The stage's stem moves up and down in vacuum inside a welded bellows. We need the piece that closes the bellows' lower end round the stem, 100 a year.

Datum is the top of the yoke that carries the stem. From there the stem is Ø30 up to 12 mm, where a Ø35 shoulder comes down and clamps your part onto the yoke. The yoke's hole is Ø30.5. The bellows, Ø59 outside and Ø39 inside, is made of stainless diaphragms 0.13 mm thick, and ends at 12 mm too. A lead screw's nut begins 51 mm from the axis.

Inside the bellows it is below 1 Pa, outside there is room air. That lifts part and stem together with 0.1 × π/4 × 49² = 190 N. For service the stem must draw out upward and leave the bellows whole. Our vacuum seals use 3.5 mm cord, squeezed by 20 to 28%.

Two joints have to be vacuum-tight here: one for good, to the bellows, and one that comes apart, to the stem. Turned 304L welds to the stainless diaphragms. For the stem I use an O-ring in the bore. The part is clamped to the stem and travels with it, so the seal never slides.

The groove's root is Ø35.4, which leaves 2.7 mm for the 3.5 mm cord and squeezes it by 23%. It is 4.6 mm wide and lies at mid-height, with 3.7 mm of metal above and below.

The part is 12 mm high, to fill the space between yoke and shoulder. The clamp takes its share of the 190 N, so it needs no screws. Its bore is Ø30.1. At Ø59 its rim is flush with the bellows. A solid rim would spoil the weld there: it draws off the heat, and the 0.13 mm diaphragm burns through before the part melts. So a groove 1 mm wide and 1.5 mm deep is cut into the side 0.3 mm below the top face. That leaves a lip 0.3 mm thick, whose edge melts together with the diaphragm's. The upper rim is left unbroken for this weld. The other circular edges of both faces are broken by 0.5 mm, so that the bore's ends don't scrape the stem's sealing land. The seal groove's edges in the bore are broken by 0.1 mm, because the land passes them too.

CAD program (build123d, mm):

```python
"""Bellows foot."""

from build123d import *

GROOVE_W = 4.6
GROOVE_H = 2.7
STEM_LAND = 30
BELLOWS_END = 12
BELLOWS_D = 59
WELD_LIP = 0.3  # its edge melts together with the diaphragm's
LIP_GROOVE = (1, 1.5)  # width and depth of the groove under the lip
STANDING = (Align.CENTER, Align.CENTER, Align.MIN)


def outline(points, plane=Plane.XZ):
    with BuildSketch(plane) as sketch:
        with BuildLine():
            Polyline(*points, close=True)
        make_face()
    return sketch.sketch


def turn(points, mode=Mode.ADD):
    """Revolves a profile of (radius, z) about z."""
    revolve(outline(points), Axis.Z, mode=mode)


def disc(d, z0, z1, mode=Mode.ADD):
    with Locations((0, 0, z0)):
        Cylinder(d / 2, z1 - z0, align=STANDING, mode=mode)


def bore(d, z0, z1):
    disc(d, z0, z1, Mode.SUBTRACT)


def ring(d, inside, z0, z1, mode=Mode.ADD):
    turn([(inside / 2, z0), (d / 2, z0), (d / 2, z1), (inside / 2, z1)], mode)


with BuildPart() as foot:
    ring(BELLOWS_D, STEM_LAND + 0.1, 0, BELLOWS_END)
    chamfer(foot.edges().filter_by(GeomType.CIRCLE).group_by(Axis.Z)[0], 0.5)
    chamfer(foot.edges().filter_by(GeomType.CIRCLE).group_by(Axis.Z)[-1].sort_by(SortBy.LENGTH)[0], 0.5)  # the upper rim stays unbroken for the weld
    bore(STEM_LAND + 2 * GROOVE_H, (BELLOWS_END - GROOVE_W) / 2, (BELLOWS_END + GROOVE_W) / 2)
    groove = foot.edges().filter_by(GeomType.CIRCLE).filter_by_position(Axis.Z, 1, BELLOWS_END - 1)
    chamfer(groove.sort_by(SortBy.LENGTH)[:2], 0.1)  # its edges in the bore, which the stem's land passes
    lip = BELLOWS_END - WELD_LIP
    ring(BELLOWS_D, BELLOWS_D - 2 * LIP_GROOVE[1], lip - LIP_GROOVE[0], lip, Mode.SUBTRACT)

result = foot.part
```
